A toy race car for children from four needs a rear wing that tips up and back by 90°; a child will lift it by one end. It hangs on the tail fin's knuckle, 6.2 mm across and 7 mm wide on the car's middle, in which a steel pin turns with about 0.1 N·m: 2.5 mm thick, 12 mm long, with a 2.7 mm knurl under a 3.9 mm head, pushed in from the right by a straight ram. Measured from the pin's axis, the wing in its driving position rests on a ledge 5.55 mm above and 16.8 to 20.3 mm ahead, 19 mm wide, behind a crossbar that ends 19.9 mm ahead; the fin's arm from there to the knuckle is 6.5 mm wide, and a face 1.3 mm above the axis, 1 to 5 mm behind it, stops the folded wing. The car may be 110 mm wide, and 100,000 are built a year.

The wing must carry its own hinge and leave the ram a free way to it. It is one ABS moulding, with a slide for the pin's hole.

Two cheeks, each about 3.2 mm thick, straddle the knuckle with 0.1 mm of play a side. The pin's knurl is fast in the right one, so the pin turns in the fin. The end plates stop 2.7 mm ahead of the axis, and a ram of 4 mm passes behind them.

The blade is 2.8 mm thick in front and 4 mm at its tail, and spans 86.4 mm over the end plates. A child lifts it at the end, so a tapering spar runs outward from each cheek, and gussets tie the end plates to the blade. A bridge joins the cheeks; its rear face, 1.3 mm ahead of the axis, meets the fin's stop at 90°. A hollow block stands on the blade's middle.

The part in FreeCAD (millimetres):

```python
"""Wing, in its driving position and in the car's frame: x runs from nose to tail, y to the right, z up from the ground.

The pin's axis, from which the brief measures, lies along y at x = 233.3, z = 54.4 (WING_PIN).
"""

import FreeCAD as App
import Part
from FreeCAD import Vector
from math import radians, sin, tan

DRAFT = 1
RIB_DRAFT = 0.7
PLAY = 0.1  # a side at a face
PIN_D = 2.5
HEAD_RIM = 0.7
FAST = 0.12
WING_X = 213.6
WING_Z = 61.8
WING_UNDER = 60
WING_HALF = 43.2
PLATE_Y = 41.1
WING_PIN, KNUCKLE_R, KNUCKLE_HALF, CHEEK_Y, WING_PIN_SUNK, WING_STOP = (233.3, 54.4), 3.1, 3.5, 6.7, 0.5, 1.3  # behind the end plates, where a straight ram reaches the pin
END_PLATE = [(210.8, 70.3, 1), (229.5, 70.3, 1), (230.6, WING_Z), (230.4, 44.2, 1), (223, 44.2, 1), (220.5, 49, 2), (212.8, 55.5, 2), (210.6, WING_Z)]


def X(u, v, w):
    return Vector(w, u, v)


def Y(u, v, w):
    return Vector(u, w, v)


def Z(u, v, w):
    return Vector(u, v, w)


def rect(u0, u1, v0, v1, radius=0):
    return [(u0, v0, radius), (u1, v0, radius), (u1, v1, radius), (u0, v1, radius)]


def both(shape):
    """The shape and its mirror image at -y."""
    return [shape, shape.mirror(Vector(0, 0, 0), Vector(0, 1, 0))]


def outline(plane, level, shape):
    """The edges of the shape at that level, with its corners rounded."""
    points = [plane(p[0], p[1], level) for p in shape]
    corners = []
    for k, p in enumerate(points):
        radius = shape[k][2] if len(shape[k]) > 2 else 0
        if not radius:
            corners.append((p, None, p))
            continue
        a = (points[k - 1] - p).normalize()
        b = (points[(k + 1) % len(points)] - p).normalize()
        half = a.getAngle(b) / 2
        reach = radius / tan(half)
        middle = p + (a + b).normalize() * (radius * (1 / sin(half) - 1))
        corners.append((p + a * reach, middle, p + b * reach))
    edges = []
    for k, (enter, middle, leave) in enumerate(corners):
        if middle is not None:
            edges.append(Part.Arc(enter, middle, leave).toShape())
        edges.append(Part.LineSegment(leave, corners[(k + 1) % len(corners)][0]).toShape())
    return edges


def prism(plane, start, end, shape):
    """The shape drawn straight from start to end."""
    return Part.Face(Part.Wire(outline(plane, start, shape))).extrude(plane(0, 0, end - start))


def flank(a, b):
    """The face between an edge and the same edge at the next level."""
    if isinstance(a.Curve, Part.Line):
        a0, a1 = [v.Point for v in a.Vertexes]
        b0, b1 = [v.Point for v in b.Vertexes]
        return Part.Face(Part.makePolygon([a0, a1, b1, b0, a0]))
    return Part.makeLoft([Part.Wire([a]), Part.Wire([b])], False, True).Faces[0]


def block(start, end, u0, u1, v0, v1, radius=0, draft=DRAFT):
    """A rectangle drawn along z from start to end, with draft away from start."""
    by = abs(end - start) * tan(radians(draft))
    first = outline(Z, start, rect(u0, u1, v0, v1, radius))
    last = outline(Z, end, rect(u0 + by, u1 - by, v0 + by, v1 - by, radius - by if radius else 0))
    faces = [Part.Face(Part.Wire(first)), Part.Face(Part.Wire(last))]
    faces += [flank(a, b) for a, b in zip(first, last)]
    return Part.Solid(Part.Shell(faces))


def rounded_block(start, end, u0, u1, v0, v1, radius, edge):
    """A rectangle with round corners drawn up from start to end, with draft and an edge radius at the end."""
    by = (end - start) * tan(radians(DRAFT))
    a0, a1, b0, b1 = u0 + radius, u1 - radius, v0 + radius, v1 - radius
    along = prism(X, a0, a1, [(v0, start), (v1, start), (v1 - by, end, edge), (v0 + by, end, edge)])
    across = prism(Y, b0, b1, [(u0, start), (u1, start), (u1 - by, end, edge), (u0 + by, end, edge)])
    corners = []
    for u, v, turn in [(a1, b1, 0), (a0, b1, 90), (a0, b0, 180), (a1, b0, 270)]:
        profile = Part.Face(Part.Wire(outline(Y, v, [(u, start), (u + radius, start), (u + radius - by, end, edge), (u, end)])))
        corner = profile.revolve(Vector(u, v, 0), Vector(0, 0, 1), 90)
        corners.append(corner.rotated(Vector(u, v, 0), Vector(0, 0, 1), turn))
    return along.multiFuse([across, *corners]).removeSplitter()


def knurl_hole(face, end, spot, diameter, sunk):
    """The hole in which a pin is fast, with a recess for its head."""
    x, z = spot
    seat = face - sunk
    way = Vector(0, -1, 0)
    recess = Part.makeCylinder(diameter / 2 + HEAD_RIM + 0.15, sunk + 1, Y(x, z, face + 1), way)
    bore = Part.makeCylinder((diameter + FAST) / 2, seat - end, Y(x, z, seat), way)
    mouth = (diameter + FAST + 0.5) / 2
    lead_in = Part.makeCone(mouth, mouth - 0.51 * tan(radians(30)), 0.51, Y(x, z, seat + 0.01), way)
    return [recess, bore, lead_in]


def wing_tail():
    """The upper edge of the wing's hinge, from the blade's trailing edge down."""
    return [(225, WING_Z), (WING_PIN[0] + 3.7, WING_PIN[1] + 3.3)]


def make_wing():
    (x, z), under, (edge, tip) = WING_PIN, WING_UNDER, wing_tail()
    tail = prism(Y, -8, 8, [(220, WING_Z), (220, under), (x - 3, z - 3.5, 3), (tip[0], z - 3.5, 3.4), tip, edge])
    wing = prism(Y, -PLATE_Y - 1, PLATE_Y + 1, [(WING_X, WING_Z), (WING_X + 0.8, under), (224.6, under), edge, (224.8, 64, 0.5), (219, 63.2, 20), (WING_X + 0.4, 62.8)])

    low, high = [h * tan(radians(RIB_DRAFT)) for h in (WING_Z - 42, 72 - WING_Z)]
    plate = prism(X, 205, 235, [(PLATE_Y + low, 42), (WING_HALF - low, 42), (WING_HALF, WING_Z), (WING_HALF - high, 72), (PLATE_Y + high, 72), (PLATE_Y, WING_Z)])
    plate = plate.common(prism(Y, -50, 50, END_PLATE))
    wing = wing.multiFuse(both(plate)).removeSplitter()

    gusset = block(under + 0.5, 53, 214.8, 217, -PLATE_Y - 1, PLATE_Y + 1)
    gusset = gusset.common(prism(X, 210, 220, [(17, 63), (18, under - 0.3), (45, 53.5), (45, 64)]))
    wing = wing.multiFuse(both(gusset)).removeSplitter()  # gussets

    wing = wing.fuse(rounded_block(WING_Z, 69.5, WING_X + 0.1, 223, -4.7, 4.7, 1, edge=0.8)).removeSplitter()
    wing = wing.cut(block(under - 1, 67.7, WING_X + 2.2, 221.2, -2.9, 2.9, 0.5))

    # cheeks of the hinge, the bridge between them, and a spar from each
    cheek = block(WING_Z, z - 4, 219, tip[0] - PLAY, KNUCKLE_HALF, CHEEK_Y + PLAY, draft=RIB_DRAFT).common(tail)
    wing = wing.multiFuse(both(cheek)).removeSplitter()
    bridge = prism(Y, -4.5, 4.5, [(224.2, under), (x - WING_STOP - 0.05, z + KNUCKLE_R + 0.4), (x - WING_STOP + 0.05, WING_Z), (224.2, WING_Z)])
    wing = wing.fuse(bridge.common(tail)).removeSplitter()
    spar = block(under + 0.5, 55, 222, 224.2, 5, 38)
    spar = spar.common(prism(X, 220, 226, [(0, 61), (0, 56), (38, under + 0.2), (38, 61)]))
    wing = wing.multiFuse(both(spar)).removeSplitter()

    for tool in knurl_hole(CHEEK_Y, -CHEEK_Y - 1, WING_PIN, PIN_D, WING_PIN_SUNK):
        wing = wing.cut(tool)
    return wing.removeSplitter()


result = make_wing()
Part.show(result)
```
